Inside a cam box, a lever rocks through 25° to push a tool changer's arm out and back. This is the pin it rocks on. Heights count from the face of the case's boss.

- Case: Ø20 bore, 30 mm deep, below the boss's face.
- Lid: its inner face is at 141, with a Ø30 socket 8 mm deep.
- Lever: hub 50 mm long, with two needle bearings for a Ø35 shaft that have no inner rings.
- Needle thrust bearings, 35 × 52 × 4 mm, lie at both ends of the hub. The first rests on the boss, and the second needs a backing. End play 0.3 mm.
- The lever is laid in place first; the pin then goes in from the lid's side.
- Design load: 2.1 kN across the pin at 29, taking the two roller forces, 1,465 and 638 N, as if they added up.
- The pin lies in oil, 55 mm below the surface. 600 a year are needed.

The needles run directly on this pin, so its surface is their inner race. That calls for case-hardened 16MnCr5, ground to Ø34.99 over the length of the hub.

The bearings and the hub take up 4 + 50 + 4 = 58 mm, and at 58.15 a Ø50 collar backs the second thrust bearing. The pin's own end play adds the rest of the lever's 0.3 mm. From the case's end upwards the pin measures 20, 35 and 50 mm, so it drops through the lever that is already in place. A sharp lower edge on the Ø34.99 step could nick the needles on its way in, so that edge has a 0.5 mm chamfer, rounded where it meets the race. The needles begin above 4, so they lose nothing by it.

Beyond the collar a Ø38 shank reaches up to the lid. Its shoulder and the one on the boss shut the pin in lengthwise, and no screw is needed. Both ends, Ø19.97 and Ø29.97, stop short of the bottom of their holes.

Between boss and lid there is room for 141 mm. With its shoulders that far apart, a pin slightly too long would hold the lid off the case and let oil out. So they are 140.85 ± 0.05 mm apart, and the case's designer is asked to hold the 141 to ± 0.05. The pin then has 0.05 to 0.25 mm of play. With the collar's underside at 58.3, that would bring the lever's 0.3 to as much as 0.55, which is why it lies at 58.15. That leaves the lever 0.15 mm under the collar and, with the pin's play, 0.2 to 0.4 mm in all, or 0.3 on average.

Rounded reliefs at the ground shoulders give the wheel room to run out. The weakest is Ø19 at the boss. Even with no help from the lid it would see 2,100 N × 30 mm / 673 mm³ = 94 MPa.

CAD program (build123d, mm):

```python
"""Lever pivot. z runs along +y from the case's boss."""

from build123d import *

CASE_Y1 = 472
PIVOT_X = 168
PIVOT_Z = 259
LEVER_HUB_Y0 = 335
LEVER_HUB_Y1 = 385
THRUST_T, LEVER_PLAY = 4, 0.3  # the lever's thrust bearings, and its end play between them
PIVOT_FOOT = 20
PIVOT_TIP = 30
FIT = 0.03
RIGHT = (1, 0, 0)
BACK = (0, 1, 0)


def place(x, y, z, way):
    """A place whose own z axis points the given way."""
    return Location(Plane((x, y, z), BACK if way[0] else RIGHT, way))


PIVOT_AT = place(PIVOT_X, LEVER_HUB_Y0 - THRUST_T, PIVOT_Z, BACK)
CUT = Mode.SUBTRACT
FACING = Plane.XZ  # sketches in x and z, as seen from the front


def outline(points, radius=0):
    """A sketch through corners (u, v) or (u, v, radius)."""
    with BuildSketch(mode=Mode.PRIVATE) as sketch:
        with BuildLine():
            Polyline(*[p[:2] for p in points], close=True)
        make_face()
        for p in points:
            if r := p[2] if len(p) > 2 else radius:
                fillet(sketch.vertices().sort_by_distance((*p[:2], 0))[0], r)
    return sketch.sketch


def turned(points, mode=Mode.ADD, at=Pos()):
    """Revolves an outline of (diameter, z) about z."""
    revolve(at * (FACING * outline([(p[0] / 2, *p[1:]) for p in points])), Axis.Z.located(at), mode=mode)


def stepped(start, steps, lead=0.5):
    """A shaft from z = start through steps of (diameter, z where it ends), both ends chamfered."""
    points, z = [], start
    for d, end in steps:
        points, z = points + [(d, z), (d, end)], end
    first, last = steps[0][0], steps[-1][0]
    turned([(0, start), (first - 2 * lead, start), (first, start + lead), *points[1:-1], (last, z - lead), (last - 2 * lead, z), (0, z)])


def neck(root, z0, z1, radius=0):
    """A clip groove or a thread's relief in a shaft."""
    turned([(root, z0, radius), (root + 6, z0), (root + 6, z1), (root, z1, radius)], CUT)


def round_relief(root, z0, z1):
    """For the grinding wheel at a hardened shoulder."""
    neck(root, z0, z1, 0.49 * (z1 - z0))


PIVOT_RACE = 34.99  # for two HK3516
PIVOT_LEAD = 0.5  # leads the race through the needles
PIVOT_PLAY = 0.15  # the pin's mean end play between boss and lid, which is a part of the lever's
PIVOT_COLLAR, PIVOT_NECK = (y - PIVOT_AT.position.Y - PIVOT_PLAY for y in (LEVER_HUB_Y1 + LEVER_PLAY + THRUST_T, CASE_Y1))
PIVOT_RELIEFS = [(PIVOT_FOOT - 1, -2, 0), (PIVOT_RACE - 1, PIVOT_COLLAR - 2, PIVOT_COLLAR), (PIVOT_TIP - 1, PIVOT_NECK, PIVOT_NECK + 2)]

back = PIVOT_COLLAR + 10
with BuildPart() as pivot:
    stepped(-28, [(PIVOT_FOOT - FIT, 0), (PIVOT_RACE, PIVOT_COLLAR), (50, back), (38, PIVOT_NECK), (PIVOT_TIP - FIT, PIVOT_NECK + 7.5)], 1)
    fillet(pivot.edges().filter_by_position(Axis.Z, back - 1, back + 1).sort_by(SortBy.LENGTH)[0], 3)
    # the race's lower edge: a chamfer, rounded where it meets the race
    chamfer(pivot.edges().filter_by_position(Axis.Z, -0.1, 0.1).sort_by(SortBy.LENGTH)[-1], PIVOT_LEAD)
    fillet(pivot.edges().filter_by_position(Axis.Z, PIVOT_LEAD - 0.1, PIVOT_LEAD + 0.1).sort_by(SortBy.LENGTH)[-1], 0.5)
    for relief in PIVOT_RELIEFS:
        round_relief(*relief)

result = pivot.part
```
